To set a robot's waist to zero, a fitter rests a gauge with a 5 mm wide tongue on a block at the front of the pedestal and lines it up with a notch in the turntable above. The block bears on a flat painted face with two M4 threads 24 mm apart on a level line; midway between them is the datum, and a 4 mm hole that must stay open lies 20 mm above it. It sees hand force and grinding dust only, and 300 are needed a year.

The gauge needs a straight, square slot, so the block is milled from 6061-T6 bar and painted.

It measures 36 × 14 × 6 mm. Its upper edge is 7 mm above the screws' line, well short of the 4 mm hole. A slot runs right through from top to bottom, so the tongue can enter from above and dust can fall out. The slot is 3 mm deep and leaves 3 mm of metal behind it. It is 5.02 to 5.05 mm wide, drawn at 5.035 mm, and is masked when the block is painted. A slot only as wide as the tongue would have no play, and 0.05 mm of paint on each side would leave it 0.1 mm too narrow.

Two 4.5 mm holes at ±12 mm take M4 cap screws. A 7 mm head ends 8.5 mm from the middle, 6 mm clear of the slot's side, so it does not foul the tongue. The corners have a 4 mm radius.

CAD program (OpenSCAD, mm):

```openscad
// Zero block, drawn lying on its back: z = 0 bears on the pedestal, y points up, and the origin is midway between the screws.

$fn = 96;

eps = 1;  // cutters overlap the faces that they open
zero_block = [36, 14, 6];
corner = 4;
zero_screws = 24;
zero_notch = 5.035;  // 5.02 to 5.05, for a 5 mm tongue; masked when the block is painted
clear_4 = 4.5;

module outline(wide, high, r) {
    offset(r) square([wide - 2 * r, high - 2 * r], center = true);
}

module zero_block() {
    wide = zero_block[0];
    high = zero_block[1];
    thick = zero_block[2];

    difference() {
        linear_extrude(thick) outline(wide, high, corner);

        translate([-zero_notch / 2, -high / 2 - eps, thick / 2])
            cube([zero_notch, high + 2 * eps, thick / 2 + eps]);

        for (way = [-1, 1])
            translate([way * zero_screws / 2, 0, -eps])
                cylinder(d = clear_4, h = thick + 2 * eps);
    }
}

zero_block();
```
